Cable bundles roll inside a robot's base each time the arm turns, and they must not rub on the iron or stray into the end stop beside them. Design the upright guard round them.

Heights are from the top of a polypropylene floor ring, 280 mm outside, on which the guard stands and to which it gets joined. The bundles lie 123 mm from the axis and are 17 mm thick. The cables come in from one side through an opening 124 mm wide that ends at 119 mm. On that same side a 60 mm round boss, 156 mm from the axis, hangs between 76 and 134 mm. Above it stands the stop, nowhere nearer to the axis than 143 mm. The turning part overhead begins at 189 mm; its stop lug comes down outside a radius of 145 mm. The push from the cables is light. 300 sets a year.

A cylinder 280 mm outside fits every neighbour. It leaves about 6 mm beyond the bundles, stands on the floor's rim, and passes 5 mm inside the sweeping lug. At 185 mm high it ends 4 mm under the turning part.

I make it from 2 mm polypropylene, the floor's own material, because the two can then be welded with no screw heads for the cables to catch on. The sheet is cut flat by laser, rolled hot and closed with one welded seam. A moulded tube this size would need a costly tool for 300 a year.

The gate is cut 30° either side of the entry, which is 140 mm across, so the 124 mm opening lies inside it. It rises to 138 mm and so clears the boss by 4 mm. Above it a 47 mm band is left whole. That band holds the cylinder round, and keeps the cables away from the stop.

The part in CadQuery (millimetres):

```python
"""Liner wall. Keeps the loops off the casting and out of the stop. The harness comes in by its gate."""

from math import cos, radians, sin
import cadquery as cq


def polar(r, angle, about=(0, 0)):
    return about[0] + r * cos(radians(angle)), about[1] + r * sin(radians(angle))


LINER = 2
LINER_D = 280
LINER_HEIGHT = 185
LINER_GATE = (30, 138)

half_angle, height = LINER_GATE

gate = (
    cq.Workplane("XY")
    .polyline([(0, 0), polar(LINER_D, -half_angle), polar(LINER_D, half_angle)])
    .close()
    .extrude(height)
)

result = (
    cq.Workplane("XY")
    .circle(LINER_D / 2)
    .circle(LINER_D / 2 - LINER)
    .extrude(LINER_HEIGHT)
    .cut(gate)
)
```
